The spring mechanism is built between two steel plates, 5 mm thick, whose inner faces must stand 84 mm apart. Four pillars hold them there, each in a pair of opposite 12 mm holes.

One of the four is also the pivot of the output lever. The lever's lined bush, 16 mm bore and 20 mm long, sits midway between the plates and swings by 30°. Tubes of 16.2 mm bore fill the rest of the length, and one of them rocks with an interlock. I want one part for all four places, 6,000 a year.

With the breaker closed, the lever's latch and the drive bar load the pivot with 2.1 and 1.5 kN, 73° apart, or 2.9 kN. As the lever lands, we estimate 7 kN on the latch for a moment, still to be tested, which makes 9.7 kN on the pivot. Life is 10,000 operations, greased by nothing but the bush.

The pivot sets the strength of all four. Taken as a beam on two supports, it sees 9,700 N × (84/4 − 20/8) mm = 179 N m at the landing. On Ø15.95 that is 450 MPa. Mild steel would yield at 235, so I use tempered 42CrMo4.

The body is 84 mm long between its shoulders, which set the distance of the plates. It is ground centreless to Ø15.95, as the lever's bush runs on it with 0.05 mm of play.

A spigot of Ø11.95 at each end centres the pillar in its hole. It is 4.5 mm long in a 5 mm plate, so a screw's washer presses on the plate and clamps it against the shoulder, not on the spigot. The screws are M6, in blind threads 13 mm deep. Both spigots are turned and tapped in a collet, which keeps thread and spigot in line.

CAD program (CadQuery, mm):

```python
"""Pillar."""

import math
import cadquery as cq

PLAY = 0.05  # comes off a shaft that runs
PLATE_IN = 42
PLATE_T = 5
PLATE_OUT = PLATE_IN + PLATE_T
PILLAR_D, PILLAR_END_D, PILLAR_THREAD = 16, 12, (6, 13, 5, 16)  # thread, tapped, core, drilled


def blind_hole(d, depth, core, drilled_to, base=0):
    """A blind hole along z, tapped or reamed to d; the core hole runs on and ends in the drill's point."""
    point = core / 2 * math.tan(math.radians(20))
    return (
        cq.Workplane("XZ", origin=(0, 0, base))
        .polyline([
            (0, 0),
            (d / 2, 0),
            (d / 2, depth),
            (core / 2, depth),
            (core / 2, drilled_to),
            (0, drilled_to + point),
        ])
        .close()
        .revolve(360, (0, 0), (0, 1))
    )


end = PLATE_OUT - 0.5
hole = blind_hole(*PILLAR_THREAD, base=-end)

result = (
    cq.Workplane("XY")
    .cylinder(2 * end, (PILLAR_END_D - PLAY) / 2)
    .faces("|Z")
    .chamfer(0.5)
    .union(cq.Workplane("XY").cylinder(2 * PLATE_IN, (PILLAR_D - PLAY) / 2))
    .cut(hole)
    .cut(hole.mirror("XY"))
)
```
